The slider pulls a hook down onto a curtain rod. It runs upright in a robot's right cover, from 11.4 mm below to 27.3 mm above the place described here. Datum: body's middle; x outward, y to the rear, z up.

- Runs between a plate at x 24.2 and ribs at x 29.4. Guides for its lower end stand at y ±10.25; a fin 1.1 thick at y 0, from z 0 to 10, reaches in to x 28. Between y −11 and 11 the plate ends at z 10.6, and so does the rear guide.
- A 6.5 mm spring at x 27.2, y −6.8 presses down at z −27.8 with 15 to 25 N. Its 2.6 mm guide rod, at x 26.4, must pass through.
- At the bottom the cover's wall curves in.
- Hangers lie against it at x 25.75, z 24.5 to 32.5, with M2 threads at y 0 and 7.5, z 27.5, reached from inside. Their lower edge on that face is bevelled by 0.6 mm.
- The curtain pushes the hook sideways with 10 N, 62 mm above the threads. The body's wall is at x 22.5.
- Any rod's underside lies at z 60. On the thickest, the slider stands 25.7 mm above the place described here, so on the slider's own heights that rod comes down to z 34.3.
- 100,000 a year.

The side push puts 10 N × 62 mm = 0.62 N·m into a small tab, and the spring never lets go. That asks for a stiff plastic that creeps little: glass-filled nylon, from a two-plate mould.

A bar 6.6 mm wide runs between plate and ribs. Its foot is 19.9 mm wide, which leaves 0.3 mm to each guide and gives the spring a seat beside the bar. A slot in the foot, open toward the plate, lets the guide rod in from the side. The foot's lower outer edge is bevelled where the cover curves in. A groove 1.7 mm wide takes the fin, which holds the slider upright against the off-centre spring.

The tab is 3 mm thick and 14.1 mm wide. Its inner face lies 0.25 mm from the body's wall and leans there under the push. Its root is blended into a shoulder of the same width. The screw holes are countersunk from inside, so the heads clear the wall. The tab ends at z 32.5, 1.8 mm under the thickest rod.

The part in CadQuery (millimetres):

```python
"""Right slider."""

import math
import cadquery as cq

DRAFT = 0.6
PLAY = 0.2  # a side, between mouldings that slide or pass
BOTH = (1, -1)
SEAM_X = 22.5
RIB_T = 1.1
SMALL_CLEAR = 2.2
COVER_X = SEAM_X + PLAY
PLATE_T = 1.5
PLATE_X = COVER_X + PLATE_T
HOOK_X = 25
ARM_T, LUG_T, TAB_T = 6, 3.5, 3
ARM_X = HOOK_X - LUG_T / 2
BAR_W, BAR_GROOVE_W, BAR_WEB, FOOT_Z, FOOT_H, FOOT_BEVEL = 6.6, 1.7, 2, -31.8, 4, 0.8
LUG_PITCH = 7.5
LUG_W, LUG_NOSE_R = LUG_PITCH + BAR_W, 3  # flush with the bar in front, and rounded there to let a thick rod in
LUG_FOOT, LUG_H, LUG_EDGE, LUG_PLAY, LUG_ROOT = 24.5, 8, 3, 0.1, 0.6  # the holes stand low, so that the lap's top bears far from them
LUG_Y, LUG_Z = LUG_PITCH / 2, LUG_FOOT + LUG_EDGE
SINK_D = 4.6
SLIDER_FROM, SLIDER_TO = PLATE_X + PLAY, ARM_X + ARM_T
LAP_X = SLIDER_TO - LUG_T
SHOULDER_H = 2.2  # the shoulder carries the tab's whole width; under the curtain's push, the tab leans on the module's wall on any rod
SPRING_X = 27.15
SPRING_Y = 6.8
GUIDE_Y = 10.8
PILOT_D = 2.6
PILOT_SET = 0.8
SPRING_Z = FOOT_Z + FOOT_H


def spread(length):
    """How much a drafted feature widens over that length."""
    return 2 * length * math.tan(math.radians(DRAFT))


def fork_slots():
    """The guide rod passes through the slider's foot in a slot that is open toward the plate; the rear one is only a core."""
    tip_x = SPRING_X - PILOT_SET + PILOT_D / 2 + 0.15
    return (
        cq.Workplane("YZ", origin=(tip_x - ARM_T, 0, FOOT_Z + FOOT_H / 2))
        .pushPoints([(s * SPRING_Y, 0) for s in BOTH])
        .rect(PILOT_D + PLAY + spread(ARM_T), FOOT_H + 1 + spread(ARM_T))
        .extrude(ARM_T, taper=DRAFT)
    )


def make_right_slider():
    neck, foot_w = LUG_FOOT - LUG_PLAY, 2 * (GUIDE_Y - RIB_T / 2 - PLAY - 0.1)
    shoulder_z = neck - SHOULDER_H
    stem = [
        (-foot_w / 2, FOOT_Z),
        (foot_w / 2, FOOT_Z),
        (foot_w / 2, SPRING_Z),
        (BAR_W / 2, SPRING_Z),
        (BAR_W / 2, shoulder_z),
        (LUG_Y + LUG_W / 2, shoulder_z),
        (LUG_Y + LUG_W / 2, neck),
        (-BAR_W / 2, neck),
        (-BAR_W / 2, SPRING_Z),
        (-foot_w / 2, SPRING_Z),
    ]
    parting = cq.Workplane("YZ", origin=(LAP_X, 0, 0))
    slider = (
        parting.polyline(stem).close().extrude(LUG_T, taper=DRAFT)
        .union(parting.polyline(stem).close().extrude(SLIDER_FROM - LAP_X))
        .faces(">X").edges("<Z").chamfer(FOOT_BEVEL)
    )

    tab_h = SHOULDER_H + LUG_PLAY + LUG_H
    tab = (
        cq.Workplane("YZ", origin=(LAP_X, LUG_Y, shoulder_z + tab_h / 2))
        .rect(LUG_W, tab_h)
        .extrude(-TAB_T)
        .edges("|X and >Z and <Y").fillet(LUG_NOSE_R)
        .edges("|X and >Z and >Y").fillet(1)
    )

    # blends the tab into the shoulder
    blend_w = LUG_W / 2 - LUG_PLAY
    blend = (
        cq.Workplane("XZ", origin=(LAP_X, LUG_Y, neck - LUG_PLAY))
        .rect(LUG_ROOT, LUG_ROOT + LUG_PLAY, centered=False)
        .extrude(blend_w, both=True)
        .cut(
            cq.Workplane("XZ", origin=(LAP_X + LUG_ROOT, LUG_Y, neck + LUG_ROOT))
            .circle(LUG_ROOT + 0.01)
            .extrude(blend_w + 1, both=True)
        )
    )

    groove = (
        cq.Workplane("ZY", origin=(SLIDER_TO, 0, (SPRING_Z + shoulder_z) / 2))
        .slot2D(shoulder_z - SPRING_Z, BAR_GROOVE_W)
        .extrude(SLIDER_TO - SLIDER_FROM - BAR_WEB, taper=2)
    )

    return (
        slider.union(tab).union(blend).cut(groove).cut(fork_slots())
        .copyWorkplane(cq.Workplane("ZY", origin=(LAP_X - TAB_T, LUG_Y, LUG_Z)))
        .rarray(1, LUG_PITCH, 1, 2)
        .cskHole(SMALL_CLEAR, SINK_D, 90, depth=ARM_T)
    )


result = make_right_slider()
```
